A toothed belt runs along a robot's axis, turns through 90° over a smooth roller, goes round the drive pulley and turns back over a second one; design that roller. The belt's back touches it, and this AT5 belt may not be bent backwards over less than 60 mm diameter. Belts are up to 32 mm wide, centred 19.5 mm from the wall that carries the roller, and run at up to 5 m/s with a pull of up to 1.1 kN. The roller turns on two sealed ball bearings, 10 × 26 × 8 mm, whose outer end faces lie 3.5 and 35.5 mm from the wall; a 15 mm sleeve separates their inner rings. Four go into each of 250 robots a year, 1000 in all.

The belt sets the diameter: 60 mm, its least for a backward bend, keeps the drive compact. A quarter turn at 1.1 kN loads the roller with 1.1 × √2 = 1.56 kN, or 0.78 kN for each bearing, because the belt runs midway between them.

It is turned from 6061-T6 bar, light enough to follow the belt's quick reversals. The rim is 34 mm wide, 1 mm beyond the widest belt on each side, and stays 2.5 mm off the wall.

Each bearing seat is bored to 25.99 mm for a light press and is 9 mm deep, so the ring lies 1 mm inside the rim's face. Between the seats a 16 mm land with a 22 mm bore gives each outer ring a 2 mm shoulder and clears the sleeve by 3.5 mm. The second seat is bored in soft jaws so that it runs true with the first. Edges have 0.5 mm chamfers to spare the belt.

The model, in OpenSCAD:

```openscad
// Idler, turning about z. z = 0 is the middle of the belt; the wall that carries the roller is at z = -19.5.

$fn = 96;

IDLER_D = 60;
IDLER_W = 34;
IDLER_STANDOFF = 3.5;
IDLER_SHOULDER = 22;
IDLER_SCREW_L = 35;
IDLER_DRAW = 0.5;
IDLER_BEARING = [10, 15.1, 26, 8];
SEAT_PRESS = 0.01;  // of the bearings' outer rings; N7 allows 0.007 to 0.028
IDLER_SPAN = IDLER_SCREW_L + IDLER_DRAW - IDLER_STANDOFF;

seat = (IDLER_BEARING[2] - SEAT_PRESS) / 2;
land = IDLER_SPAN / 2 - IDLER_BEARING[3];
half = [
    [IDLER_SHOULDER / 2, land],
    [seat, land],
    [seat, IDLER_W / 2 - 0.5],
    [seat + 0.5, IDLER_W / 2],
    [IDLER_D / 2 - 0.5, IDLER_W / 2],
    [IDLER_D / 2, IDLER_W / 2 - 0.5]
];

module idler() {
    rotate_extrude()
        polygon(concat(half, [for (i = [len(half) - 1 : -1 : 0]) [half[i][0], -half[i][1]]]));
}

idler();
```
